A model servo hangs in its panel by this cover, which also closes the gear room and holds the output's upper bearing. Heights z are from the mounting plane, where it meets a 40 x 20 mm case with tongues 0.5 mm thick and 0.6 high; y is from the case's centre. The panel needs four open-ended 4.3 mm holes on 48.4 x 9.4 mm. At y 10 sits a 10 x 2.5 mm bearing, lower face at z 9.3, loaded with 100 N; a 5.9 mm spline passes through and must be free above z 13.5. The output's 17.3 mm wheel tops out at z 5.15. Its lug, 2.2 mm wide and reaching 7 mm out, rises to 7.95 and must stop 95 deg either side of +y, with 98 N. Pins of 1.5 mm end at z 9.9 (y -1.05) and 10.35 (y -10.05); their gears end at z 7.7 and 9.0 beside the pins, the first inside a 9.2 mm dish in a 14.3 mm wheel that reaches 9.0; a gate pad that turns in the dish leaves 5.2 mm free round the pin. Case screws of 2 mm arrive at (±7.6, ±17.6), reaching z 6. A label 15.8 mm wide, 10.8 long and 0.1 thick goes on top at y -7.7. Yearly need: 100,000.

Tabs, roof and bearing seat are one moulding in glass-filled nylon, so the bearing's 100 N reaches the panel without crossing a seam. The parting line lies at the mounting plane and everything draws straight.

The tabs are 2.5 mm thick, each with a rib 1.9 mm high at the wall. The roof is at 9 mm, with a hood to 11.5 mm where the 14.3 mm wheel needs the height.

The bearing's seat is 0.1 mm clear but has twelve flats that close to 9.92 mm. These crush as the bearing goes in, so the press needs no exact bore. A shoulder above takes upward load.

Stop blocks 3.6 mm wide join both wall and roof, and are cored to avoid a thick lump. Bosses come down to 0.15 mm above each gear as end play. Their sockets end 0.3 mm above the pins, so that the cover seats on the seam and not on steel. Pilots of 1.7 mm take the screws' threads.

CAD program (CadQuery, mm):

```python
"""Top cover."""

from math import cos, pi, radians, sqrt, tan
import cadquery as cq

CASE_W, CASE_L, CASE_R = 20, 40, 0.7  # largest at the mounting plane; tilts lead first into the usual 41 x 20.5 cut-out
WALL = 1.2
GEAR_ROOM_WALL = 1.1
DRAFT = 0.5  # the case's upright walls lean in by this much, away from the mounting plane
EDGE_BREAK = 0.3
LIP_W = 0.5
REBATE_H = 0.8
UPPER_LIP_PLAY = 0.02
LEAD_IN = 0.3
INNER_R = 0.4
SEAT_PLAY, CRUSH = 0.1, 0.08  # the bearing's seat is clear all round, but for ribs that are crushed; on the diameter
OUTPUT_Y = 10
TRAVEL = 95  # each way from centre, up to the stops; the controller uses 90
MESHES = (
    (0.3, 20, 9, 51, 0.45, 0.05, 0.9),
    (0.3, 25, 11, 49, 0.25, 0.04, 1.9),
    (0.5, 25, 9, 27, 0.2, 0.05, 3.6),
    (0.65, 25, 9, 25, 0.2, 0.07, 5.6),
)
CENTRES = [module * (pinion + wheel) / 2 for module, _, pinion, wheel, *_ in MESHES]
FACES = [mesh[-1] for mesh in MESHES]
LONG_PIN_Y = OUTPUT_Y - CENTRES[3]
MOTOR_Y = LONG_PIN_Y - CENTRES[0]
GEAR_GAP, END_PLAY = 0.25, 0.15
DECK_Z = -4  # top of the gear deck
GEAR_1_Z = DECK_Z + GEAR_GAP
GEAR_2_Z = GEAR_1_Z + FACES[0] + GEAR_GAP
GEAR_3_Z = GEAR_2_Z + FACES[1] + GEAR_GAP
WHEEL_TOP_Z = GEAR_3_Z + FACES[3]
TRAIN_TOP_Z = WHEEL_TOP_Z + GEAR_GAP + FACES[2]
PIN_D = 1.5
LONG_PIN_L = 15.8
SHORT_PIN_L = 11.8
PIN_SEAT_DEPTH = 2.15
PIN_END_ROOM = 0.3  # over the pins in the cover's sockets, so that the cover seats on the seam
PIN_BOSS_D, LONG_PIN_BOSS_D, PIN_LEAD_IN = 3.4, 4, 0.2
DISH_DEPTH = 1.3
LUG_W = 2.2
BEARING_D = 10
BEARING_W = 2.5
BEARING_LAND_D = 8.8
BEARING_RIBS = 12
BEARING_Z = TRAIN_TOP_Z + 2 * END_PLAY
SHOULDER_Z, HOOD_Z, SWELL_Z, RING_Z, STEP_Z, RING_EDGE_R = 9, 11.5, 11, 12.6, 12.9, 0.2
HOOD_W, HOOD_FRONT_Y, HOOD_D, HOOD_R, HOOD_WAIST_R, HOOD_DRAFT = 17.7, -14.4, 19.7, 0.5, 1.5, 2
SWELL_D, RING_D, STEP_D, SHAFT_HOLE_D = 12.9, 13.3, 11.4, 6.3
DIMPLE_D, DIMPLE_Y, DIMPLE_DEPTH = 4.2, -0.5, 0.1
LABEL_Y = -7.7
LABEL_SEAT_W, LABEL_SEAT_L, LABEL_SEAT_DEPTH = 16.6, 11.4, 0.15
TAB_W, TAB_SPAN, TAB_T, TAB_R, TAB_EDGE_R = 19.6, 55.6, 2.5, 1.8, 0.2
MOUNT_X, MOUNT_Y, MOUNT_D, MOUNT_SLOT = 9.4, 48.4, 4.3, 2.4  # standard servo mounting pattern
TAB_RIB_T, TAB_RIB_H, TAB_RIB_L, TAB_RIB_DRAFT, TAB_RIB_R = 1.1, 1.9, 7.2, 8, 0.3
STOP_W, STOP_INNER_R, STOP_CORE_W, STOP_CORE_L, STOP_CORE_R = 3.6, 5.2, 1.4, 2, 7.3  # cored stop blocks
SCREW_X, SCREW_Y = 7.6, 17.6
PILOT_D = 1.7
BOSS_R = 1.85
CORNERS = [(sx * SCREW_X, sy * SCREW_Y) for sy in (-1, 1) for sx in (-1, 1)]
TOWER_TOP_Z = 0.7
LONG_PIN_Z, SHORT_PIN_Z = GEAR_1_Z - PIN_SEAT_DEPTH, TOWER_TOP_Z - PIN_SEAT_DEPTH


def level(z, x=0, y=0):
    return cq.Workplane("XY", origin=(x, y, z))


def peg(places, d, start, end, draft=DRAFT):
    """Round bosses or holes, d across at the height start, narrowing toward the height end."""
    end_r = d / 2 - abs(end - start) * tan(radians(draft))
    body = (
        cq.Workplane("XZ")
        .polyline([(0, start), (d / 2, start), (end_r, end), (0, end)])
        .close()
        .revolve(360, (0, 0, 0), (0, 1, 0))
        .val()
    )
    return cq.Workplane("XY").pushPoints(places).eachpoint(lambda at: body.moved(at))


def socket(part, places, d, start, end, draft=0, lead=LEAD_IN):
    """Holes with a lead-in chamfer at their mouth."""
    mouth_end = start + (1.5 if end > start else -1.5) * lead
    return part.cut(peg(places, d, start, end, draft)).cut(peg(places, d + 2 * lead, start, mouth_end, 45))


def rounded(width, length, r):
    return cq.Sketch().rect(width, length).vertices().fillet(r)


def room_outline(grow):
    """The inside of the case, less the four corners that carry the screws."""
    return (
        cq.Sketch()
        .rect(CASE_W + 2 * grow, CASE_L + 2 * grow)
        .rarray(2 * (SCREW_X + BOSS_R), 2 * (SCREW_Y + BOSS_R), 2, 2)
        .rect(4 * BOSS_R, 4 * BOSS_R, mode="s")
        .reset()
        .vertices("not (>X or <X or >Y or <Y)")
        .fillet(BOSS_R)
        .reset()
        .vertices(">X or <X or >Y or <Y")
        .fillet(INNER_R + 0.1)
        .reset()
    )


def hood_outline(z, inset=0.0):
    w, r, front = HOOD_W / 2 - inset, HOOD_D / 2 - inset, HOOD_FRONT_Y + inset
    waist_r = HOOD_WAIST_R + inset
    drop = sqrt((r + waist_r) ** 2 - (w + waist_r) ** 2)  # from the output to the centres of the waist's fillets
    waist_y = OUTPUT_Y - drop
    x, y = (w + waist_r) * r / (r + waist_r), OUTPUT_Y - drop * r / (r + waist_r)
    return (
        level(z)
        .moveTo(-w + HOOD_R, front)
        .lineTo(w - HOOD_R, front)
        .tangentArcPoint((w, front + HOOD_R), relative=False)
        .lineTo(w, waist_y)
        .tangentArcPoint((x, y), relative=False)
        .threePointArc((0, OUTPUT_Y + r), (-x, y))
        .tangentArcPoint((-w, waist_y), relative=False)
        .lineTo(-w, front + HOOD_R)
        .tangentArcPoint((-w + HOOD_R, front), relative=False)
        .close()
    )


def rib_section(y, height):
    foot = TAB_RIB_T + TAB_T * tan(radians(TAB_RIB_DRAFT))
    h = TAB_T / 2 + height
    section = cq.Sketch().trapezoid(foot, h, 90 - TAB_RIB_DRAFT).vertices(">Y").fillet(TAB_RIB_R).reset()
    return section.moved(cq.Location((0, TAB_T / 2 + h / 2, y)))


output = [(0, OUTPUT_Y)]
roof, hood_roof = SHOULDER_Z - WALL, HOOD_Z - WALL
cover = (
    level(0)
    .placeSketch(rounded(CASE_W, CASE_L, CASE_R))
    .extrude(SHOULDER_Z, taper=DRAFT)
    .faces(">Z")
    .edges()
    .chamfer(EDGE_BREAK)
)

# Mounting tabs with open-ended holes, and a rib on each
mounts = [(sx * MOUNT_X / 2, sy * MOUNT_Y / 2) for sy in (-1, 1) for sx in (-1, 1)]
widening = 2 * TAB_T * tan(radians(DRAFT))
slot = (
    level(0)
    .rect(MOUNT_SLOT, TAB_SPAN - MOUNT_Y)
    .workplane(offset=TAB_T)
    .rect(MOUNT_SLOT + widening, TAB_SPAN - MOUNT_Y + widening)
    .loft(ruled=True)
    .val()
)
tabs = (
    level(0)
    .placeSketch(rounded(TAB_W, TAB_SPAN, TAB_R))
    .extrude(TAB_T, taper=DRAFT)
    .cut(peg(mounts, MOUNT_D, 0, TAB_T, -DRAFT))
    .cut(level(0).rarray(MOUNT_X, TAB_SPAN, 2, 2).eachpoint(lambda at: slot.moved(at)))
    .faces(">Z")
    .edges()
    .fillet(TAB_EDGE_R)
)
rib = (
    cq.Workplane("XZ")
    .placeSketch(rib_section(CASE_L / 2 - 0.2, TAB_RIB_H), rib_section(CASE_L / 2 + TAB_RIB_L, 0.05))
    .loft()
)
cover = cover.union(tabs).union(rib).union(rib.mirror("XZ"))

# Gear hood, the swelling over gear 2, and the stepped ring round the shaft
hood = (
    hood_outline(SHOULDER_Z - 2 * EDGE_BREAK)
    .extrude(HOOD_Z - SHOULDER_Z + 2 * EDGE_BREAK, taper=HOOD_DRAFT)
    .faces(">Z")
    .edges()
    .fillet(EDGE_BREAK)
)
ring = peg(output, RING_D, HOOD_Z, RING_Z, HOOD_DRAFT).faces(">Z").edges().fillet(RING_EDGE_R)
label_seat = (
    level(HOOD_Z - LABEL_SEAT_DEPTH, y=LABEL_Y)
    .placeSketch(rounded(LABEL_SEAT_W, LABEL_SEAT_L, EDGE_BREAK))
    .extrude(LABEL_SEAT_DEPTH)
)
cover = (
    cover.union(hood)
    .union(peg([(0, MOTOR_Y)], SWELL_D, SHOULDER_Z, SWELL_Z, HOOD_DRAFT))
    .union(ring)
    .union(peg(output, STEP_D, RING_Z, STEP_Z, HOOD_DRAFT))
    .cut(label_seat)
    .cut(peg([(0, DIMPLE_Y)], DIMPLE_D, HOOD_Z, HOOD_Z - DIMPLE_DEPTH, HOOD_DRAFT))
)

# Gear room and rebates
room = (
    level(0)
    .placeSketch(room_outline(-GEAR_ROOM_WALL))
    .extrude(roof, taper=DRAFT)
    .faces(">Z")
    .edges()
    .fillet(INNER_R)
)
hood_room = (
    hood_outline(roof - INNER_R, WALL)
    .extrude(hood_roof - roof + INNER_R, taper=HOOD_DRAFT)
    .faces(">Z")
    .edges()
    .fillet(INNER_R)
)
room = room.union(hood_room).union(peg([(0, MOTOR_Y)], SWELL_D - 2 * WALL, roof, SWELL_Z - WALL, HOOD_DRAFT))
rebate_w, free = LIP_W + 2 * UPPER_LIP_PLAY, 2 * (BOSS_R + 1 - UPPER_LIP_PLAY)
rebates = (
    level(0)
    .rarray(CASE_W - 2 * GEAR_ROOM_WALL + LIP_W, 1, 2, 1)
    .rect(rebate_w, 2 * SCREW_Y - free)
    .rarray(1, CASE_L - 2 * GEAR_ROOM_WALL + LIP_W, 1, 2)
    .rect(2 * SCREW_X - free, rebate_w)
    .extrude(REBATE_H)
)

# Blocks that the output's lug meets, tied to wall and roof: left standing in the gear room
stop_z = WHEEL_TOP_Z + GEAR_GAP
stop_h = hood_roof - stop_z
stop_x = -(LUG_W + STOP_W) / 2
stop_l = (CASE_W - WALL) / 2 - STOP_INNER_R
widening = 2 * stop_h * tan(radians(DRAFT))
stop_core = (
    level(stop_z, stop_x, STOP_CORE_R)
    .placeSketch(rounded(STOP_CORE_W, STOP_CORE_L, INNER_R))
    .extrude(stop_h, taper=DRAFT)
)
stop = (
    level(stop_z, stop_x, STOP_INNER_R + stop_l / 2)
    .rect(STOP_W, stop_l)
    .workplane(offset=stop_h)
    .rect(STOP_W + widening, stop_l + widening)
    .loft(ruled=True)
    .cut(stop_core)
    .rotate((0, 0, 0), (0, 0, 1), TRAVEL)
    .translate((0, OUTPUT_Y, 0))
)
cover = cover.cut(room.cut(stop).cut(stop.mirror("YZ"))).cut(rebates)

# Press seat for the MR106 bearing; its shoulder is relieved over the inner ring
across_corners = (BEARING_D - CRUSH) / cos(pi / BEARING_RIBS)
crush_ribs = level(BEARING_Z, y=OUTPUT_Y).polygon(BEARING_RIBS, across_corners).extrude(BEARING_W)
seat = level(BEARING_Z, y=OUTPUT_Y).circle((BEARING_D + SEAT_PLAY) / 2).extrude(BEARING_W).intersect(crush_ribs)
cover = (
    cover.union(peg(output, BEARING_D + 2 * WALL + 2 * LEAD_IN, hood_roof, BEARING_Z, HOOD_DRAFT))
    .cut(seat)
    .cut(peg(output, BEARING_D + 2 * LEAD_IN, BEARING_Z, BEARING_Z + 2 * LEAD_IN, 45))
    .cut(peg(output, BEARING_LAND_D, BEARING_Z, BEARING_Z + BEARING_W + GEAR_GAP, 0))
    .cut(peg(output, SHAFT_HOLE_D, BEARING_Z, STEP_Z, 0))
)

# Push-fit sockets for the pins, whose bosses leave the gears their end play, and screw pilots
for y, boss_d, gear_top, pin_top in (
    (LONG_PIN_Y, LONG_PIN_BOSS_D, TRAIN_TOP_Z - DISH_DEPTH, LONG_PIN_Z + LONG_PIN_L),
    (MOTOR_Y, PIN_BOSS_D, TRAIN_TOP_Z, SHORT_PIN_Z + SHORT_PIN_L),
):
    cover = cover.union(peg([(0, y)], boss_d, hood_roof, gear_top + END_PLAY, HOOD_DRAFT))
    cover = socket(cover, [(0, y)], PIN_D, gear_top + END_PLAY, pin_top + PIN_END_ROOM, lead=PIN_LEAD_IN)
cover = socket(cover, CORNERS, PILOT_D, 0, roof - 0.3, DRAFT)

result = cover
```
